- Spaces a driven wheel from its bearing on a drain robot, and gives two lip seals their running surface.
- Datum: the wheel's inboard face; distances run inward from it.
- Axle: 11.97 mm. Water must not creep along it.
- Bearing: the inner ring, 12 × 14.9 mm, has its face at 12.7 mm. A wheel nut clamps the stack with about 3.3 kN.
- Seals: two, for a 15 mm shaft, between 6.1 and 12.1 mm. This part is pushed in through them.
- Fixed boss: its end is at 4.6 mm. It has an 18.2 mm recess down to 5.3 mm, then a 15.6 mm throat.
- Turns at 32 rpm in gritty sewage with hair.
- 200 a year.

Grit under a seal lip cuts a groove in soft steel. The collar is therefore 420 stainless, turned from 18 mm hexagon bar, hardened to 52 HRC and ground on its 15 mm nose.

The nose ends in a cone down to 14 mm over 0.9 mm, which opens the lips instead of catching them. Its end face bears on the inner ring only. There, 3.3 kN on 33 mm² is 100 MPa, which the hardened steel bears easily.

A round step, 17.6 mm in diameter and 0.8 mm high, runs 0.4 mm deep in the boss's recess with gaps of 0.3 mm. Hair and grit must pass this greased labyrinth before they reach a lip.

At the wheel's end, a 13.5 mm recess holds an O-ring of 1 mm cord, squeezed by about a quarter on the axle. The nose's root has a 0.5 mm radius, so that it does not crack in the quench.

The model, in CadQuery:

```python
"""Far rear collar."""

import math
import cadquery as cq

WHEEL_Y = 20  # from the middle to a wheel's inboard face
NOSE_CHAMFER, NOSE_EDGE = 0.3, 0.2  # chamfers, from seats down to thin walls
AXLE_D = 12
HEX_AF = 18
TRACK_D = 15  # a rear collar's nose bears on the inner ring and runs in the lip seals: hardened, and plunge-ground to Ra 0.4
TRACK_ENTRY_D, TRACK_LEAD = 14, 0.9  # a cone of 29 degrees, with polished edges, opens the lips
TRACK_ROOT_R = 0.5  # the root is rounded for the quench
COLLAR_RECESS_D, COLLAR_RECESS = 13.5, 1.5  # for an O-ring 11.5 x 1
BEARING_WIDTH = 5
SEAL_WIDTH, SEAL_PLAY = 3, 0.6  # the bearing seats on its thinnest shim without meeting the widest seals that DIN 3760 allows
SEAL_WALL = 0.8
GUARD_D = 17.6
GUARD = 0.8  # the round step between hexagon and nose
GUARD_GAP = 0.3
SEAL_STOP = BEARING_WIDTH + SEAL_PLAY + 2 * SEAL_WIDTH
GUARD_FLOOR = SEAL_STOP + SEAL_WALL
FAR_BEARING_Y = 2.3

length = WHEEL_Y - FAR_BEARING_Y - BEARING_WIDTH
hexagon = WHEEL_Y - FAR_BEARING_Y - GUARD_FLOOR - GUARD_GAP - GUARD
shoulder = hexagon + GUARD
nose = TRACK_D / 2

# guard and nose, with the rounded root between them
turned = (
    cq.Workplane("XZ")
    .moveTo(0, 0)
    .lineTo(GUARD_D / 2, 0)
    .lineTo(GUARD_D / 2, shoulder)
    .lineTo(nose + TRACK_ROOT_R, shoulder)
    .tangentArcPoint((nose, shoulder + TRACK_ROOT_R), relative=False)
    .lineTo(nose, length - TRACK_LEAD)
    .lineTo(TRACK_ENTRY_D / 2, length)
    .lineTo(0, length)
    .close()
    .revolve(360, (0, 0), (0, 1))
)

# O-ring recess and axle bore, with a lead-in at each mouth
r = COLLAR_RECESS_D / 2
axle = AXLE_D / 2
bore = (
    cq.Workplane("XZ")
    .polyline([
        (0, 0),
        (r + NOSE_CHAMFER, 0),
        (r, NOSE_CHAMFER),
        (r, COLLAR_RECESS),
        (axle + NOSE_EDGE, COLLAR_RECESS),
        (axle, COLLAR_RECESS + NOSE_EDGE),
        (axle, length - NOSE_EDGE),
        (axle + NOSE_EDGE, length),
        (0, length),
    ])
    .close()
    .revolve(360, (0, 0), (0, 1))
)

result = (
    cq.Workplane("XY")
    .polygon(6, HEX_AF / math.cos(math.pi / 6))
    .extrude(hexagon)
    .union(turned)
    .cut(bore)
)
```
